At a robot's elbow, this rocker passes the level from a rear rod to an upper link. Datum: its pivot axis is z, x ahead, y up, and z = 0 lies 4 mm in front of the rods' eyes.

Neighbours:
- Pivot: two taper roller bearings 50 × 80 × 20, back to back and 4 mm apart, filling z = −2 to 42. A cap closes the front with four M5 on a 93 circle.
- Rod pins at (−240, 135) and (240, 135): 30 mm shanks entering from the front, heads bearing at z = 34, four M5 on a 43 circle. The eyes are 70 mm across and lie behind z = −4.
- A bar with a soft 40 mm bush, z = −34 to −2, swings anticlockwise at 143 mm radius. This part must stop it at (−104.6, 97.5), against 2,780 N m.

That stop puts 18 kN on the rear pin, at z = −25. A hard blow may bend the part but must not break it. Indoors; 300 a year.

The stop decides the material. A blow must bend this part before it breaks, so it is ductile iron, sand-cast and then milled.

The casting parts at its back, which is flat apart from the bosses' ends and one rib, 38 mm deep, that meets the bush. The plate is 19 mm thick at its edge and 9 mm in two pockets, which keep the depth at the rim where bending needs it. A middle rib ties the hub to the top edge.

The hub is 124 mm across and 46 mm long. Its two bearing seats are 0.02 mm tight and stand either side of a 4 mm lip, so each outer ring is pressed against solid metal. The pin bosses are 68 mm across and 34 mm long, to suit the pins' heads. Only the bosses' ends are faced; the plate's back stays 3 mm clear of them as cast. All three bores are cut in one set-up, because their spacing sets how level the load hangs.

The part in FreeCAD (millimetres):

```python
"""Triangle."""

import math
import FreeCAD as App
import Part
from FreeCAD import Vector


def polar(radius, angle, centre=(0, 0)):
    return centre[0] + radius * math.cos(math.radians(angle)), centre[1] + radius * math.sin(math.radians(angle))


def on_ray(angle, length, across, centre=(0, 0)):
    """So far along a ray from the centre, and so far to its left."""
    return polar(across, angle + 90, polar(length, angle, centre))


def lean(height):
    return height * math.tan(math.radians(DRAFT))


def spread(count):
    return [360 * k / count for k in range(count)]


def circle(diameter, angles):
    return [polar(diameter / 2, a) for a in angles]


def oblong(x0, x1, y0, y1):
    return [(x0, y0), (x1, y0), (x1, y1), (x0, y1)]


LEVER = (240, 135)  # the short sides of both parallelograms: behind the elbow and ahead of it
OVERRUN = 2
PITCH_LIMIT = 15
DRAFT = 1.5
STOCK = 3
LEAD_IN = 1
PRESS = 0.02
PITCHES = {3: 0.5, 4: 0.7, 5: 0.8, 6: 1, 8: 1.25, 10: 1.5, 12: 1.75, 16: 2}
TAP_DRILLS = {3: 2.5, 4: 3.3, 5: 4.2, 6: 5, 8: 6.8, 10: 8.5, 12: 10.2, 16: 14}
HUB_BEARING = (50, 80, 20)  # tapered roller bearing 32010X: bore, outside, width
HUB_SEAT = HUB_BEARING[1] - PRESS
BOSS_R, BOSS_LENGTH = 34, 34
PIN_HEAD, PIN_SHANK, PIN_HOLES, PIN_SCREW = (56, 8), 30, circle(43, spread(4)), (5, 20)  # screws: size, length
TRIANGLE = [(-50, -30, 8), (50, -30, 8), (134, 70, 200), (238, 106, 8), (244, 165, 8), (0, 138, 1300), (-244, 165, 8), (-238, 106, 8), (-134, 70, 200)]
TRIANGLE_POCKET = [(11, 20), (62, 20, 8), (125, 82, 170), (196, 108, 10), (196, 146, 10), (11, 130, 10)]
HUB_R, HUB_LENGTH, RIM, WEB = 62, 46, 22, 12
HUB_LIP = (72, 4)
HUB_START = -2
HUB_SEATS = HUB_START + HUB_BEARING[2], HUB_LENGTH - HUB_START - HUB_BEARING[2] - HUB_LIP[1]  # their depths from the back and the front
HUB_CAP = (106, 6)
HUB_HOLES = circle(93, spread(4))
HUB_SCREW = (5, 16)
BAR = 40
BAR_R = 143
BAR_ANGLE = 120
BAR_HIGHEST = polar(BAR_R, BAR_ANGLE + PITCH_LIMIT + OVERRUN)
STOP_RIB, STOP_RIB_DEPTH = [(*on_ray(25, 0.5 - BAR / 2, across, BAR_HIGHEST), 3) for across in (-13, 18)] + [(-194, 126, 6), (-194, 100, 6)], 35


def outline(corners, z=0, inset=0):
    """A closed wire at height z from corners (x, y) or (x, y, radius), its sides moved inwards by the inset."""
    if sum(a[0] * b[1] - a[1] * b[0] for a, b in zip(corners, corners[1:] + corners[:1])) < 0:
        corners = corners[::-1]
    points, runs = [Vector(c[0], c[1], z) for c in corners], []
    for k, (corner, p) in enumerate(zip(corners, points)):
        a = (points[k - 1] - p).normalize()
        b = (points[(k + 1) % len(points)] - p).normalize()
        middle, half = (a + b).normalize(), a.getAngle(b) / 2
        r = corner[2] if len(corner) > 2 else 0
        # an outer corner gets tighter as the sides move in, an inner one wider
        shift = inset if b.cross(a).z > 0 else -inset
        p = p + middle * (shift / math.sin(half))
        if r:
            r -= shift
            runs.append((p + a * (r / math.tan(half)), p + middle * (r / math.sin(half) - r), p + b * (r / math.tan(half))))
        else:
            runs.append((p,))
    edges = []
    for run, following in zip(runs, runs[1:] + runs[:1]):
        if len(run) == 3:
            edges.append(Part.Arc(*run).toShape())
        edges.append(Part.LineSegment(run[-1], following[0]).toShape())
    return Part.Wire(edges)


def drafted(corners, start, end, edge=0):
    """A cast prism from start to end, widest at the start, its end edges rounded."""
    solid = Part.makeLoft([outline(corners, start), outline(corners, end, lean(abs(end - start)))], True, True)
    if edge:
        solid = solid.makeFillet(edge, [e for e in solid.Edges if all(abs(v.Z - end) < 1e-4 for v in e.Vertexes)])
    return solid


def revolved(corners):
    """A round body about z from corners (radius, z) or (radius, z, fillet)."""
    face = Part.Face(outline(corners))
    face.rotate(Vector(0, 0, 0), Vector(1, 0, 0), 90)
    return face.revolve(Vector(0, 0, 0), Vector(0, 0, 1), 360)


def barrel(centre, radius, low, high, parting=0, edge=3):
    """A cast round body through the parting."""
    body = revolved([(0, low), (radius - lean(parting - low), low, edge), (radius, parting), (radius - lean(high - parting), high, edge), (0, high)])
    return body.translated(Vector(centre[0], centre[1], 0))


def cut(part, tool, face, points=((0, 0),)):
    places = [face * App.Placement(Vector(x, y, 0), App.Rotation()) for x, y in points]
    return part.cut([tool.transformed(place.toMatrix()) for place in places])


def spotface(part, face, diameter, height=12, points=((0, 0),)):
    return cut(part, Part.makeCylinder(diameter / 2, height), face, points)


def seat(part, face, diameter, depth, points=((0, 0),), lead=LEAD_IN):
    """A machined bore with its lead-in."""
    r = diameter / 2
    return cut(part, revolved([(0, -depth), (r, -depth), (r, -lead), (r + lead, 0), (0, 0)]), face, points)


def drilled(part, face, points, diameter, depth):
    return cut(part, Part.makeCylinder(diameter / 2, depth, Vector(0, 0, -depth)), face, points)


def thread_depth(screw, grip):
    size, length = screw
    return math.ceil(length - grip + 2 * PITCHES[size])


def pilot_depth(size, depth):
    return math.ceil(depth + 2 * PITCHES[size])


def tapped(part, face, points, size, depth):
    """Coarse threads to depth; the tap drill goes two pitches deeper."""
    core, deep = TAP_DRILLS[size] / 2, pilot_depth(size, depth)
    return cut(part, revolved([(0, 0), (size / 2, 0), (size / 2, -depth), (core, -depth), (core, -deep), (0, -deep - 0.364 * core)]), face, points)


def flipped(points):
    """The same holes, seen from the opposite face."""
    return [(x, -y) for x, y in points]


def pin_seat(part, face, points=((0, 0),)):
    """The bore and four threads of a rod pin, from the side of its head."""
    part = seat(part, face, PIN_SHANK, BOSS_LENGTH, points)
    return tapped(part, face, [(x + u, y + v) for x, y in points for u, v in PIN_HOLES], PIN_SCREW[0], thread_depth(PIN_SCREW, PIN_HEAD[1]))


def triangle_body():
    """Parted at its back, which is flat but for the stop rib; z = 0 is the machined back of its three bosses."""
    body = drafted(TRIANGLE, STOCK, RIM, 3)
    pocket = drafted(TRIANGLE_POCKET, RIM + 2, WEB, 4)
    body = body.cut([pocket, pocket.mirror(Vector(0, 0, 0), Vector(1, 0, 0))])
    rib = Part.Face(outline([(40, WEB), (146, WEB), (144, RIM - 3, 2), (40, HUB_LENGTH - 3)], -15)).extrude(Vector(0, 0, 30))
    rib.rotate(Vector(0, 0, 0), Vector(1, 1, 1), 120)  # x to y, y to z
    rib = rib.common(drafted(oblong(-10, 10, 30, 150), WEB, HUB_LENGTH))
    body = body.fuse(rib).removeSplitter()
    body = body.fuse(barrel((0, 0), HUB_R, -STOCK, HUB_LENGTH + STOCK, STOCK, 5)).removeSplitter()
    body = body.fuse([barrel(p, BOSS_R, -STOCK, BOSS_LENGTH + STOCK, STOCK) for p in ends]).removeSplitter()
    body = body.fuse(drafted(STOP_RIB, STOCK, -STOP_RIB_DEPTH, 2)).removeSplitter()
    return body.cut(revolved([(0, -10), (33.4, -10), (33, STOCK), (35, 55), (0, 55)]))


ends = [(-LEVER[0], LEVER[1]), LEVER]
front = App.Placement(Vector(0, 0, HUB_LENGTH), App.Rotation())
back = App.Placement(Vector(0, 0, 0), App.Rotation(Vector(1, 0, 0), 180))
boss_front = App.Placement(Vector(0, 0, BOSS_LENGTH), App.Rotation())

triangle = triangle_body()
triangle = spotface(triangle, back, 2 * HUB_R + 4)
triangle = spotface(triangle, back, 2 * BOSS_R + 4, points=flipped(ends))
triangle = spotface(triangle, front, 2 * HUB_R + 4)
triangle = seat(triangle, back, HUB_SEAT, HUB_SEATS[0])
triangle = seat(triangle, front, HUB_SEAT, HUB_SEATS[1])
triangle = drilled(triangle, front, [(0, 0)], HUB_LIP[0], HUB_LENGTH)
triangle = tapped(triangle, front, HUB_HOLES, HUB_SCREW[0], thread_depth(HUB_SCREW, HUB_CAP[1]))
triangle = spotface(triangle, boss_front, 2 * BOSS_R + 4, points=ends)
triangle = pin_seat(triangle, boss_front, ends)

result = triangle.removeSplitter()
Part.show(result)
```
